The chassis is an open trough, 250 mm wide, with 32 mm flanges turned outward, from y −302 to 265. This part closes it, carries electronics and supports the plastic body. Datum: the vehicle's centre.

- M4 nuts under the flanges: x ±145, y ±120.
- M6 body bolts: x ±145, y −255, 0, 255. The body's floor lies flat on top, open within x ±105.
- M3 screws from above: computer x −91, −5, y −151, −55; modem x 58, y −149, −57; converter x 68, y 68, 152; lidars x ±33, y −261, −219, 200, 242.
- Control board: press-in standoffs for 4.2 mm holes, x −93, −38, 17, y 75, 155.
- Cable grommets for 24 mm holes: x ±72, y 18.

A hand must reach the trough near the middle. The units weigh about 1.3 kg and shed some 30 W. Fifty a year.

Heat and flatness decide the material. The units shed some 30 W in a closed body, and an aluminium plate leads it into the chassis; a plastic one would hold it in. 5052 sheet also resists damp without paint.

At 3 mm an M3 thread has six turns, so the units screw straight into the plate and need no nuts underneath. The plate is 314 x 567 mm and covers trough and flanges to their edges.

The four flange screws lie under the body's floor, so their holes are countersunk, 9 mm wide, and the heads sit flush. The six body bolts pass through 6.6 mm holes.

The hand hole is 100 x 100 mm with 15 mm corners, centred at y 10. It fits between the grommets with 10 mm of metal left on each side. All outlines are laser-cut; threads and countersinks follow through a drill jig.

The model, in CadQuery:

```python
"""Deck plate."""

import cadquery as cq

PAN_W = 250
PAN_FRONT = -302
PAN_REAR = 265
PAN_T = 3
PAN_FLANGE = 32
TUB_BOLT_X = 145
TUB_BOLT_YS = (-255, 0, 255)
TUB_BOLTS = [(x, y) for y in TUB_BOLT_YS for x in (-TUB_BOLT_X, TUB_BOLT_X)]
FLANGE_SCREWS = [(x, y) for y in (-120, 120) for x in (-TUB_BOLT_X, TUB_BOLT_X)]  # hold the deck plate, by nuts under the pan's flanges
HATCH, HATCH_Y = (100, 100), 10  # for a hand
GROMMETS, GROMMET_D = [(-72, 18), (72, 18)], 24
COMPUTER_AT = (-48, -103)
COMPUTER_HOLES = [(x, y) for x in (-43, 43) for y in (-48, 48)]
MODEM_AT = (58, -103)
MODEM_HOLES = [(0, -46), (0, 46)]
CONVERTER_AT = (68, 110)
CONVERTER_HOLES = [(0, -42), (0, 42)]
LIDARS_AT = [(0, -240), (0, 221)]
LIDAR_HOLES = [(x, y) for x in (-33, 33) for y in (-21, 21)]
CONTROL_AT = (-38, 115)
CONTROL_HOLES = [(x, y) for x in (-55, 0, 55) for y in (-40, 40)]
CLEAR = {2.5: 2.7, 3: 3.4, 4: 4.5, 5: 5.5, 6: 6.6, 8: 9}
SUNK_HOLE_D, SUNK_HEAD_D = 5, 9  # for an M4 countersunk screw


def spread(places, holes):
    return [(x + u, y + v) for x, y in places for u, v in holes]


DECK_SCREWS = spread([COMPUTER_AT], COMPUTER_HOLES) + spread([MODEM_AT], MODEM_HOLES) + spread([CONVERTER_AT], CONVERTER_HOLES) + spread(LIDARS_AT, LIDAR_HOLES)
STANDOFFS = spread([CONTROL_AT], CONTROL_HOLES)

hatch = (
    cq.Workplane("XY")
    .center(0, HATCH_Y)
    .rect(*HATCH)
    .extrude(PAN_T)
    .edges("|Z")
    .fillet(15)
)

deck = (
    cq.Workplane("XY")
    .center(0, (PAN_FRONT + PAN_REAR) / 2)
    .rect(PAN_W + 2 * PAN_FLANGE, PAN_REAR - PAN_FRONT)
    .extrude(PAN_T)
    .edges("|Z")
    .fillet(3)
    .cut(hatch)
    .faces(">Z")
    .workplane(origin=(0, 0, PAN_T))
)
for places, diameter in ((TUB_BOLTS, CLEAR[6]), (DECK_SCREWS, 3), (STANDOFFS, 4.2), (GROMMETS, GROMMET_D)):
    deck = deck.pushPoints(places).hole(diameter)
deck = deck.pushPoints(FLANGE_SCREWS).cskHole(SUNK_HOLE_D, SUNK_HEAD_D, 90)

result = deck
```
